Inside a robot's wrist, a short cross shaft carries a bevel wheel at one end and a spur pinion at the other. This part holds the shaft's two bearings. All of it is set up on the bench and then slid into the housing as one unit. Distances run outward from the wrist's middle.

- Bevel wheel: 82 mm wide, ends at 32. It enters ahead of this part.
- Taper roller bearings, 25 × 47 × 15 mm: 32.5 to 47.5 and 50.5 to 65.5, thrust faces toward each other.
- Housing, aluminium: 83 mm bore from 33 to 59, then a 103 mm recess up to 65.
- Spur pinion: from 66.5.
- A 180 mm gear turns from 67 outward, its axis 112 mm from the shaft's, on the 0° side.
- Peak spur tooth force 4.5 kN; oil all round.
- 1,500 a year.

A flanged ring does the job, turned in 6061-T6, which grows with the housing.

The bevel wheel has to pass through the housing's bore first, so the body can fill that bore: 82.99 mm in 83. The close fit holds both gear meshes in place. Inside, the two seats are 0.03 mm tight for the outer rings. A land 3 mm wide, with a 41 mm bore, keeps them apart.

The flange is 102 mm wide and 6 mm thick. It fills the recess and stops at 65, short of the spur pinion and the large gear.

Screw heads do stand higher than that, and the large gear sweeps to within 22 mm of the shaft's axis. So the five M5 screws leave its side free. They lie on a radius of 46.5 mm, at 62°, 120°, 180°, 240° and 298°. The nearest heads clear the gear by nearly 5 mm.

The part in OpenSCAD (millimetres):

```openscad
// Cross carrier.

$fn = 192;

CLEAR_M5 = 5.5;
LEAD_IN = 0.5;
CUP_TIGHT = 0.03;
eps = 0.01;

GEAR_FLOOR = -65;
CROSS_START = 34;
CROSS_BORE = 83;
CROSS_FLANGE = 102;
CROSS_SEAT = 59;
CROSS_SCREWS = [for (a = [62, 120, 180, 240, 298]) 46.5 * [cos(a), sin(a)]];
SLEEVE_CUPS = [47.5, 50.5];
CUP_SEAT = 47 - CUP_TIGHT;
CUP_STOP = 41;  // bore of the rib between the cups

module cross_profile() {
    top = -GEAR_FLOOR;
    body = (CROSS_BORE - 0.01) / 2;
    flange = CROSS_FLANGE / 2;
    seat = CUP_SEAT / 2;
    stop = CUP_STOP / 2;

    polygon([
        // outside, going up
        [body - LEAD_IN, CROSS_START],
        [body, CROSS_START + LEAD_IN],
        [body, CROSS_SEAT],
        [flange - LEAD_IN, CROSS_SEAT],
        [flange, CROSS_SEAT + LEAD_IN],
        [flange, top - LEAD_IN],
        [flange - LEAD_IN, top],
        // inside, going down
        [seat + LEAD_IN, top],
        [seat, top - LEAD_IN],
        [seat, SLEEVE_CUPS[1]],
        [stop + LEAD_IN, SLEEVE_CUPS[1]],
        [stop, SLEEVE_CUPS[1] - LEAD_IN],
        [stop, SLEEVE_CUPS[0] + LEAD_IN],
        [stop + LEAD_IN, SLEEVE_CUPS[0]],
        [seat, SLEEVE_CUPS[0]],
        [seat, CROSS_START + LEAD_IN],
        [seat + LEAD_IN, CROSS_START]
    ]);
}

module cross_carrier_holes() {
    for (p = CROSS_SCREWS)
        translate([p[0], p[1], CROSS_SEAT - eps])
            cylinder(d = CLEAR_M5, h = -GEAR_FLOOR - CROSS_SEAT + 2 * eps);
}

module carrier() {
    difference() {
        rotate_extrude() cross_profile();
        cross_carrier_holes();
    }
}

carrier();
```
